In each skate of a toy robot the rear wheel may turn forward only. Design the toothed wheel that shares its axle; with two in every toy, 400,000 are needed a year.

The axle is a 2 mm steel pin, knurled where this wheel sits, 8 mm above the floor; the road wheel on it is 16 mm in diameter. A pawl 2.6 mm wide pivots 11 mm above the axle and 0.5 mm aft of it. It falls by its own weight, and its tip comes to rest 4.8 mm from the axle's centre. The toothed wheel passes through a window in the skate's floor, 4 mm wide and 11.2 mm long, whose upper edge lies 2.65 mm below the axle. The skate pushes with 1 N at the road wheel's rim. Each push is only 14 mm long, so little of it may be lost before the pawl catches.

Lost motion sets the number of teeth. The road wheel rolls 50 mm a turn, so 20 teeth lose at most 2.5 mm of a 14 mm push. Finer teeth would lose less, but they would be shallower, and a pawl that only falls by its weight needs some depth to catch.

I make the wheel 11 mm across with teeth 0.8 mm deep. The roots then lie at 4.7 mm, just under the pawl's tip. The catching face is almost radial, so the load does not lift the pawl, and the back is a long ramp that raises it gently. A push of 1 N at 8 mm radius puts 1.7 N on a tooth.

The wheel is 3 mm wide. That covers the pawl and leaves 0.5 mm on each side in the window, and the rim stays 2.5 mm off the floor. Moulded acetal is slippery and wears slowly. Its 1.92 mm bore is pressed on the knurl.

The part in build123d (millimetres):

```python
"""Ratchet."""

import math
from build123d import *

PRESSED = 1.92
RATCHET_D = 11
RATCHET_TEETH = 20
RATCHET_DEEP = 0.8
RATCHET_WIDE = 3
PLANES = {"x": Plane.YZ, "y": Plane.XZ, "z": Plane.XY}  # sketches read (y, z), (x, z) and (x, y)


def on(axis, level):
    return PLANES[axis].offset(-level if axis == "y" else level)


def stand(solid, axis, start, end):
    """A solid that rises along z, set on the plane at start so that it points to end."""
    return on(axis, start) * (solid if (end > start) != (axis == "y") else solid.mirror(Plane.XY))


def turned(points):
    """A profile of (radius, z) points, revolved about z."""
    return Solid.revolve(Face(Wire.make_polygon([(r, 0, z) for r, z in points])), 360, Axis.Z)


def bore(axis, at, d, start, end, lead=0.3, draft=0.0):
    """A hole with a lead-in at its mouth."""
    long = abs(end - start)
    floor = d / 2 - (long - lead) * math.tan(math.radians(draft))
    return stand(Pos(*at) * turned([(0, -0.1), (d / 2 + lead + 0.1, -0.1), (d / 2, lead), (floor, long), (0, long)]), axis, start, end)


def polar(radius, degrees):
    return Vector(radius, 0).rotate(Axis.Z, degrees)


pitch = 360 / RATCHET_TEETH
with BuildPart() as ratchet:
    with BuildSketch():
        Polygon(*[polar(RATCHET_D / 2 - low, k * pitch + a) for k in range(RATCHET_TEETH) for low, a in ((RATCHET_DEEP, 0), (0, 0.5), (0, 2.5))], align=None)
    extrude(amount=RATCHET_WIDE / 2, both=True)
    add(bore("z", (0, 0), PRESSED, -RATCHET_WIDE / 2, 3), mode=Mode.SUBTRACT)

result = ratchet.part
```
